Between a welded box beam and the flat running rail on top of it, a gantry robot needs a straight, machinable seat. Measured from the line of the rail's M12 × 45 countersunk screws, the beam's outer face lies 30 mm outward, below a corner of radius 12 mm, and the rail's running edge 70 mm outward, and a roller presses down with up to 10 kN centred 57 mm outward; other rollers pass just outside the beam's face, and a rack's seat begins 74 mm inward. The rail is 30 mm thick and 4,800 mm long, with screws every 300 mm starting 150 mm from its end, its underside may stand 15 to 25 mm above the beam, and 40 such rails are laid a year.

A thin beam wall can be neither milled flat nor tapped deeply, so a bar is welded on it. It is sawn from S355 flat bar 40 × 25. Its top is milled down to 20 mm and its holes are tapped in line after welding, when the heat has done its bending. The seat stays bare.

The bar is 40 mm wide, centred on the screws. Its outer edge is 20 mm out, which leaves 10 mm to the beam's face for the weld. The beam's corner curves down there, by 2 mm at 5 mm from the bar, so the weld has to fill that too. The roller presses 37 mm beyond that edge and tries to tip the rail. If one screw holds it alone, it sees 10 × 37 / 20 = 18.5 kN, or about 220 MPa on the 84 mm² of an M12.

At 20 mm thick the bar takes the 15 mm of thread that an M12 × 45 leaves under the rail.

Two 2,400 mm lengths make one rail's seat. They meet midway between two screws, so every hole is at least 150 mm from an end.

The model, in FreeCAD:

```python
"""Rail pad."""

import FreeCAD as App
import Part
from FreeCAD import Vector

PAD_W, PAD_T, PAD_LENGTHS = 40, 20, 2  # so many lengths make one rail's seat
RAIL_L = 4800
RAIL_SCREW_PITCH, RAIL_SCREWS = 300, 16


def row(pitch, count):
    return [(k - (count - 1) / 2) * pitch for k in range(count)]


def holes(plate, points, d):
    """Holes straight through a plate that lies in XY."""
    box = plate.BoundBox
    drills = [Part.makeCylinder(d / 2, box.ZLength + 2, Vector(x, y, box.ZMin - 1))
              for x, y in points]
    return plate.cut(drills)


pad_l = RAIL_L / PAD_LENGTHS
pad = Part.makeBox(pad_l, PAD_W, PAD_T, Vector(-pad_l / 2, -PAD_W / 2, 0))
result = holes(pad, [(x, 0) for x in row(RAIL_SCREW_PITCH, RAIL_SCREWS // PAD_LENGTHS)], 12)

Part.show(result)
```
